Twelve robots a year each need a carrier on which the computer, its fan and a dust filter lift out together through a door in front. Take the computer's centre as datum. The computer measures 112 × 117 mm and stands on 10 mm feet with M3 threads on a 90 × 95 mm pattern. The fan is 80 mm square and 25 mm thick, with M4 holes on a 71.5 mm square; it hangs below with a 4 mm filter and blows up at the computer. The shelf underneath has an opening of 96.5 × 101.5 mm for them, and M4 threads 66 mm to each side. A ring of 128 mm inside radius stands on that shelf, centred 14 mm to the left and 44 mm behind. The load is under 1 kg, indoors.

The plate must span the shelf's opening, reach the two threads at 66 mm and stay inside the ring. A flat blank of 148 × 120 mm in 2 mm aluminium does this, laser-cut with nothing to fold.

The corners decide whether it fits. A square front corner on the right would lie 136 mm from the ring's centre and foul its 128 mm. Rounded to 28 mm, the corner comes to 125 mm and clears by 3 mm.

A 76 mm hole opens the fan's full bore to the computer, whose feet leave 10 mm for the air to spread. The fan and filter are screwed from below into four clinched M4 nuts, since 2 mm gives too little thread. The computer's screws also go in from below, so their heads drop into the shelf's opening and locate the plate. Only two screws then hold it, both reached from above.

CAD program (build123d, mm):

```python
"""Computer carrier."""

from build123d import *

SHELF_T = 2
COMPUTER_FEET = (90, 95, 10)
CARRIER = (148, 120, 28)
CARRIER_SCREWS = [(-66, 0), (66, 0)]
FAN_HOLES = 71.5
FAN_BORE = 76
CLEAR = {3: 3.4, 4: 4.5, 5: 5.5, 6: 6.6, 8: 9}
CLINCH = {3: (4.2, 6.3, 1.5), 4: (5.4, 7.9, 2), 5: (6.4, 8.7, 2)}  # shank, body, height


def corners(width, depth, at=(0, 0)):
    return [(at[0] + a * width / 2, at[1] + b * depth / 2) for a in (-1, 1) for b in (-1, 1)]


def pierce(points, diameter):
    """Holes in a sketch."""
    with Locations(*points):
        Circle(diameter / 2, mode=Mode.SUBTRACT)


FAN_SCREWS, COMPUTER_SCREWS = corners(FAN_HOLES, FAN_HOLES), corners(*COMPUTER_FEET[:2])

with BuildPart() as part:
    with BuildSketch():
        RectangleRounded(*CARRIER)
        pierce([(0, 0)], FAN_BORE)
        pierce(FAN_SCREWS, CLINCH[4][0])
        pierce(COMPUTER_SCREWS, CLEAR[3])
        pierce(CARRIER_SCREWS, CLEAR[4])
    extrude(amount=SHELF_T)

result = part.part
```
